Design the inner tube of a rotary evaporator's splash trap. It leads solvent vapour up into a spherical glass chamber of 58.4 mm bore, stops liquid slugs from shooting on along the axis, and closes the chamber's floor. Heights are from its lower seam, where it is fused to a borosilicate glass shank of 13.3 mm outside and 9.7 mm bore. The chamber's centre is at 65 mm. Its lower opening is 27.2 mm across at 37.1 mm on the outer face and 25.6 mm across at 38.8 mm on the inner, where the 1.8 mm wall slopes at 26° to the level. With the axis 30° from level and any side down, 25 mL must stay in the chamber. No passage may be under 8 mm. A flask pulls sideways with 2.1 N, 88 mm below the seam; fingers and a chuck grip the tube below the chamber. The trap turns at 280 rpm under full vacuum. Yearly need: 2,000.

The top is a closed dome, so a slug running along the axis strikes glass. Vapour leaves through two opposite 8.5 mm holes, which keep the tube balanced as it turns. Together they give 113 mm², against 74 mm² in the 9.7 mm foot. Their centres sit at 73.5 mm, high enough to keep about 33 mL in the chamber with one hole facing down.

The tube is 19 mm outside with a 1.8 mm wall, in borosilicate glass to match its neighbours. It passes the 25.6 mm opening with 3.3 mm to spare all round. A ridge continues the chamber's 26° slope and fills the opening, with radii of 5 mm below and 2 mm above. Bending in the stem just under it is 2.1 × 120/383 = 0.7 MPa.

On the glass lathe, 19 mm tube is necked to the foot, pushed up to the ridge and domed. The holes are blown out and fire-polished to 0.8 mm radii before sealing in, while they can still be reached.

The part in CadQuery (millimetres):

```python
"""Vapour tube, upright; the origin is the centre of the chamber (the bulb), 65 mm above the lower seam."""

from math import cos, radians, sin, tan
import cadquery as cq

WALL = 1.8  # the same on both sides of every seam
WAIST_D = 13.3
WAIST_BORE = WAIST_D - 2 * WALL
WAIST_SEAM = 27.5  # the lower seam, from the lower end of the shank
BULB_D, BULB_Z = 62, 92.5  # outside of the chamber, and its centre from the lower end of the shank
SEAL_ANGLE = 26  # from the lower pole to the ring seal
TUBE_D, DOME_Z = 19, 9
TUBE_BORE = TUBE_D - 2 * WALL
TUBE_FOOT = WAIST_SEAM - BULB_Z
STEP_Z, STEP_H, STEP_R, WAIST_R = -64, 3, 5, 2  # from the waist up to the stem
STEM_BLEND, FLOOR_BLEND = 5, 2  # under and over the ring seal
HOLE_D, HOLE_Z, HOLE_R = 8.5, 8.5, 0.8


def polar(radius, angle, centre=(0, 0)):
    """The point of a circle at an angle from its lower pole."""
    return centre[0] + radius * sin(radians(angle)), centre[1] - radius * cos(radians(angle))


def tube_profiles():
    """Waist, step, stem, the ridge that closes the floor of the bulb, and riser."""
    below, above = polar(BULB_D / 2, SEAL_ANGLE), polar(BULB_D / 2 - WALL, SEAL_ANGLE)
    root_below, root_above = (z - (r - TUBE_D / 2) * tan(radians(SEAL_ANGLE)) for r, z in (below, above))
    outside = [
        (WAIST_D / 2, TUBE_FOOT),
        (WAIST_D / 2, STEP_Z, WAIST_R),
        (TUBE_D / 2, STEP_Z + STEP_H, STEP_R),
        (TUBE_D / 2, root_below, STEM_BLEND),
        below,
        above,
        (TUBE_D / 2, root_above, FLOOR_BLEND),
        (TUBE_D / 2, DOME_Z),
    ]
    bore = [
        (WAIST_BORE / 2, TUBE_FOOT),
        (WAIST_BORE / 2, STEP_Z + WALL / 2, WAIST_R + WALL),
        (TUBE_BORE / 2, STEP_Z + STEP_H + WALL / 2, STEP_R - WALL),
        (TUBE_BORE / 2, DOME_Z),
    ]
    return outside, bore


def wall_section(outside, bore):
    """The glass between two profiles, closed by the dome."""
    outline = (
        cq.Workplane("XY")
        .polyline([point[:2] for point in outside])
        .threePointArc(polar(TUBE_D / 2, 135, (0, DOME_Z)), (0, DOME_Z + TUBE_D / 2))
        .lineTo(0, DOME_Z + TUBE_BORE / 2)
        .threePointArc(polar(TUBE_BORE / 2, 135, (0, DOME_Z)), bore[-1])
        .polyline([point[:2] for point in bore[-2::-1]], includeCurrent=True)
        .close()
    )
    section = cq.Sketch().face(outline.val())
    for r, z, radius in (corner for corner in outside + bore if len(corner) == 3):
        section = section.vertices(cq.selectors.NearestToPointSelector((r, z, 0))).fillet(radius).reset()
    return section


tube = cq.Workplane("XZ").placeSketch(wall_section(*tube_profiles())).revolve(360, (0, 0, 0), (0, 1, 0))

# two opposite vapour holes
holes = cq.Workplane("XZ").center(0, HOLE_Z).circle(HOLE_D / 2).extrude(TUBE_D, both=True)
tube = tube.cut(holes)

# fire-polished rims
rims = cq.selectors.BoxSelector(
    (-HOLE_D / 2, -TUBE_D, HOLE_Z - HOLE_D / 2),
    (HOLE_D / 2, TUBE_D, HOLE_Z + HOLE_D / 2),
)
result = tube.edges(rims).edges("not %LINE").fillet(HOLE_R)
```
